This is the second-stage displacer of a cryopump refrigerator: a hollow piston that moves 25 mm and carries a bed of metal shot through which helium flows. Its lower end works near 15 K and its upper end near 80 K, so it must conduct little heat.

All heights are from the cylinder's cold floor, with the displacer at the bottom of its stroke. The cylinder bore is 30 mm, honed from 13 to 151 mm. The first-stage displacer begins at 161.5 mm; leave 1 mm to it. Its trunnion, 19.9 mm in diameter with gas holes, reaches down to 144.5 mm and takes a 5 mm cross pin at 151.5 mm.

Gas must pass the shot and not the gap, so a stack of seal rings, 4 mm high and 27 mm inside, rides on the displacer over a 0.3 mm expander. It must stay in the honed bore all through the stroke. The shot needs 42 cm³. If a seal jams, the pin sees 250 N. We need 500 a year in dry helium.

A metal piston would carry heat straight down to the 15 K end, so I turn this one from phenolic laminate rod.

It is 159 mm long, which leaves 1.5 mm over the cold floor and 1 mm below the first stage. The outside is 29.7 mm, 0.15 mm clear of the bore on each side; the rings do the sealing.

The bed is bored 20 mm to suit the trunnion. From its 10 mm floor to the trunnion it is 133 mm long, which gives the 42 cm³. A 5 mm hole in the floor lets gas out to the cold end.

The ring groove starts 118 mm up, toward the warmer end. At the top of the stroke its upper edge is at 148.6 mm, still inside the honed bore. It is 4.1 mm high with a root of 25.8 mm, which leaves room for the expander and 2.9 mm of wall.

The 5.1 mm pin hole leaves 6.4 mm to the end of the piece. At 250 N its walls carry about 5 MPa.

CAD program (build123d, mm):

```python
"""Small displacer, with its lower end on z = 0: at the bottom of the stroke that is 1.5 mm above the cylinder's cold floor."""

from build123d import *

EDGE_BREAK = 0.4  # chamfer on edges listed as broken; this piece lists none
BORE_2 = 30
SMALL_D, SMALL_L, SMALL_BED, SMALL_FLOOR, SMALL_SEAL_Z = 29.7, 159, 20, 10, 118
LINK_PIN = 5
PIN_IN = 10
SEAL_W = 4
SEAL_GROOVE = 2.1
LINK_GAP = 1
Y = Vector(0, 1, 0)


def facing(origin, z_dir, x_dir=None):
    return Plane(origin, x_dir=x_dir, z_dir=z_dir).location


def turned(*profile, broken=()):
    """A body of revolution about z, from (diameter, z) corners, of which the broken ones are chamfered."""
    with BuildPart() as body:
        with BuildSketch(Plane.XZ) as section:
            Polygon(*[(d / 2, z) for d, z in profile], align=None)
            for d, z in broken:
                chamfer(section.vertices().sort_by_distance((d / 2, z, 0))[0], EDGE_BREAK)
        revolve(axis=Axis.Z)
    return body.part


def displacer(d, length, bore, seal_z, bed, floor, hole):
    root = bore - 2 * SEAL_GROOVE
    return turned((hole, 0), (d - 2, 0), (d, 1), (d, seal_z), (root, seal_z), (root, seal_z + SEAL_W + 0.1), (d, seal_z + SEAL_W + 0.1),
                  (d, length), (bed, length), (bed, floor), (hole, floor))


with BuildPart() as body:
    add(displacer(SMALL_D, SMALL_L, BORE_2, SMALL_SEAL_Z, SMALL_BED, SMALL_FLOOR, 5))
    with Locations(facing((0, 0, SMALL_L + LINK_GAP - PIN_IN), Y)):
        Hole(LINK_PIN / 2 + 0.05)

result = body.part
```
